Design the fairing ahead of a camera drone's body; the gimbal hangs from it. Take x from the centre plane, y aft from the foremost point, z from the ground.

- Body: ends at y 115. Two lugs at x ±39, underside at z 138, each take a 2.9 mm screw upward at y 104 and pass one downward at y 93.
- Bay liner: 64.3 mm wide at the fairing's floor, from y 19.8 aft. It carries the 580 g gimbal (17 N at 3 g) on 2.2 mm screws: down at x ±37, y 66, and up at x ±20.5, y 10.5. Its ears rest at z 154.
- Roof: rests at z 154, starts at y 4, where its crown is at z 171. Screws down at x ±37.5, y 33, and up at x ±51, y 109.
- A 1.5 mm front panel, and a lamp behind it at z 157.
- Propellers sweep 209 mm radius about x ±263, y −7.

It flies in rain. We need 800 a year.

The shell has to tie body, liner and roof together and stay clear of the propellers. I mould it in PC-ABS with 1.5 mm walls, as a tray that opens upward, and paint it.

The propellers set the width. With a half width of 49.5 mm at y 21, the tips pass by 6.5 mm. The floor has a 66 mm wide opening for the liner.

Every screw gets its own post from the floor. Those for screws from below are hollow, so the heads sit inside them; those for screws from above have cored pilot holes. All of them leave the mould upward or downward. The two pilot holes at y 93 are too deep for the plain floor: they end at z 131.2, and at their edge the sloping outside is just as high, so no wall would be left. A pad 6 mm across on the outside, round each of them, reaches down to z 129.7 and leaves 1.5 mm.

The front wall is 4 mm thick and rises past the rim to z 171, where it covers the roof's front edge. A seat 1.5 mm deep lets the panel lie flush and needs a slide in the mould. A 13 x 5.5 mm window passes the lamp's light. Two 2.2 mm holes at y 53 drain the floor ahead of them. Behind them it falls another 8 mm to the body, where rain would collect: a second pair at x ±36, y 112 lets it out.

The model, in CadQuery:

```python
"""Nose shell. Its foremost point lies at y = -216 here: add 216 to get the brief's y. x and z are the brief's."""

import math
import cadquery as cq

WALL = 1.5
DRAFT = 0.01
RIM_Z = 154
NOSE_Y = -216
NOSE_JOINT_Y = -101
SEAM = 0.2
BAY_HALF = 33
NOSE = [(NOSE_Y, 20, 140, 39, 148, 47), (-195, 30, 139, 44, 146, 49.5), (NOSE_JOINT_Y - SEAM, 41, 127, 50, 136, 58)]
ROOF = [(NOSE_Y, 47, 44, 162, 19, 171), (-195, 49.5, 46.5, 163, 20, 172)]
LUG_Z = (138, 143.8)
LUG_SCREW_UP = (39, -112)
LUG_SCREW_DOWN = (39, -123)
ROOF_SCREW_UP, LINER_SCREW_UP = (51, -107), (20.5, -205.5)
ROOF_SCREWS_DOWN = [(37.5, -183)]
LINER_SCREW_DOWN = (37, -150)
NOSE_LAMP_Z, BROW_Y = 157, NOSE_Y + 4
NOSE_DRAINS = [(35.5, -163), (36, -104)]
PILOT, CLEAR, HEAD_ROOM = 1.7, 2.5, 5  # holes for the 2.2 tapping screws
PILOT_BIG, CLEAR_BIG, HEAD_ROOM_BIG = 2.3, 3.3, 6.2  # and for the 2.9 ones


def discs(d, spots, a, b):
    """Round pins of diameter d from z = a to z = b."""
    return cq.Workplane("XY", origin=(0, 0, a)).pushPoints(spots).circle(d / 2).extrude(b - a)


def paired(spots):
    return [(s * x, y) for x, y in spots for s in (1, -1)]


def whole(half):
    """A half outline on +x, and its mirror image."""
    return list(half) + [(-x, z) for x, z in half[::-1]]


def inset(points, wall):
    """An anticlockwise polygon with each side moved in by wall."""
    out = []
    for k, p in enumerate(points):
        at = cq.Vector(*p)
        a = (at - cq.Vector(*points[k - 1])).normalized()
        b = (cq.Vector(*points[(k + 1) % len(points)]) - at).normalized()
        moved = at + cq.Vector(-a.y - b.y, a.x + b.x) * (wall / (1 + a.dot(b)))
        out.append((moved.x, moved.y))
    return out


def facets(rows):
    """A ruled loft through rows of (y, outline in x and z)."""
    wires = [cq.Wire.makePolygon([cq.Vector(x, y, z) for x, z in points], close=True) for y, points in rows]
    return cq.Workplane(obj=cq.Solid.makeLoft(wires, True))


def cones(d, spots, root, tip, draft=DRAFT):
    """Round bosses or core pins with draft, d across at their roots."""
    height = abs(tip - root)
    way = cq.Vector(0, 0, 1 if tip > root else -1)
    cone = cq.Solid.makeCone(d / 2, d / 2 - draft * height, height, cq.Vector(0, 0, root), way)
    return cq.Workplane("XY").pushPoints(spots).eachpoint(lambda loc: cone.moved(loc))


def nose_face():
    (_, xb, zb, xc, zc, xr), (_, _, xs, zs, xt, zt) = NOSE[0], ROOF[0]
    return whole([(xb, zb), (xc, zc), (xr, RIM_Z), (xs, zs), (xt, zt)])


def nose_rows(wall=0):
    rows = []
    for y, xb, zb, xc, zc, xr in NOSE:
        points = whole([(xb, zb), (xc, zc), (xr, RIM_Z)])
        if wall:
            inner = inset(points, wall)
            points = whole([*inner[:2], (xr - wall - 0.3, RIM_Z + 0.5)])
        rows.append((y + (0.5 if wall else 0), points))
    return rows


def roof_rows():
    return [(y, whole([(xr, RIM_Z), (xs, zs), (xt, zt)])) for y, xr, xs, zs, xt, zt in ROOF]


def behind_brow(low, high, far=NOSE_Y - 1):
    """The block from the back of the nose's front wall to far."""
    brow = [(BROW_Y + DRAFT * (NOSE_LAMP_Z - z), z) for z in (low, high)]
    return cq.Workplane("YZ").polyline([(far, low), *brow, (far, high)]).close().extrude(60, both=True)


def nose_room():
    down = ROOF_SCREWS_DOWN + [LINER_SCREW_DOWN]
    return (
        facets(nose_rows(WALL))
        .cut(behind_brow(130, 160))
        .cut(cones(9.4, paired([LUG_SCREW_UP]), 125, LUG_Z[0], draft=2 * DRAFT))
        .cut(cones(6.2, paired([LUG_SCREW_DOWN]), 125, LUG_Z[0], draft=2 * DRAFT))
        .cut(cones(8.4, paired([ROOF_SCREW_UP, LINER_SCREW_UP]), 125, 160, draft=1.5 * DRAFT))
        .cut(cones(6.2, paired(down), 125, 160, draft=2 * DRAFT))
        .union(cones(PILOT_BIG + 0.1, paired([LUG_SCREW_DOWN]), LUG_Z[0] + 1, LUG_Z[0] - 6.8, draft=1.3 * DRAFT))
        .union(cones(PILOT + 0.1, paired(down), RIM_Z + 0.5, RIM_Z - 8.2, draft=1.3 * DRAFT))
    )


def nose_recess():
    """The panel's seat and the lamp's window."""
    seat = (
        cq.Workplane("XZ", origin=(0, NOSE_Y - 1, 0))
        .polyline(inset(nose_face(), 1.6))
        .close()
        .extrude(-2.5)
        .edges("|Y")
        .fillet(3)
    )
    window = (
        cq.Workplane("XZ", origin=(0, NOSE_Y, NOSE_LAMP_Z))
        .rect(13, 5.5)
        .extrude(-(BROW_Y + 0.5 - NOSE_Y))
        .edges("|Y")
        .fillet(1.5)
    )
    return seat.union(window)


def make_nose_shell():
    through = [ROOF_SCREW_UP, LINER_SCREW_UP]
    cap = facets(roof_rows()).cut(behind_brow(150, 180, 0))

    # a short seam on each cheek
    a, b = (46.4, -186.7), (41.2, -177.9)
    turn = math.degrees(math.atan2(b[1] - a[1], b[0] - a[0]))
    seams = (
        cq.Workplane("XY", origin=(0, 0, 135))
        .center((a[0] + b[0]) / 2, (a[1] + b[1]) / 2)
        .slot2D(math.dist(a, b) + 0.8, 0.8, turn)
        .extrude(152 - 135)
        .mirror("YZ", union=True)
        .cut(facets(nose_rows()).translate((0, 0, 0.6)))
    )

    nose = facets(nose_rows())
    strake = [
        (-201, [(34.6, 143.6), (35.2, 141.4), (40.5, 146.2)]),
        (-185, [(34.6, 140.4), (35.2, 138.4), (39.5, 143.2)]),
        (-167, [(35.4, 137.3), (36, 136.9), (37, 138.2)]),
    ]
    for s in (1, -1):  # a strake beside the gimbal bay
        nose = nose.union(facets([(y, [(s * x, z) for x, z in points]) for y, points in strake]))
    # pads that keep a wall under the pilot holes
    nose = nose.union(cones(6.2, paired([LUG_SCREW_DOWN]), LUG_Z[0], LUG_Z[0] - 6.8 - WALL))

    return (
        nose.cut(seams)
        .cut(nose_room())
        .union(cap)
        .cut(nose_recess())
        .cut(bay())
        .cut(discs(2.2, paired(NOSE_DRAINS), 115, 145))
        .cut(cones(HEAD_ROOM + 0.6, paired(through), 125, RIM_Z - 2.5, draft=1.5 * DRAFT))
        .cut(discs(CLEAR, paired(through), 115, RIM_Z))
        .cut(cones(HEAD_ROOM_BIG + 0.2, paired([LUG_SCREW_UP]), 125, LUG_Z[0] - 2.5, draft=1.5 * DRAFT))
        .cut(discs(CLEAR_BIG, paired([LUG_SCREW_UP]), 115, LUG_Z[0]))
    )


def bay():
    return (
        cq.Workplane("XY", origin=(0, (-197 - 60) / 2, 115))
        .rect(2 * BAY_HALF, 197 - 60)
        .extrude(160 - 115)
        .edges("|Z")
        .fillet(8)
    )


result = make_nose_shell()
```
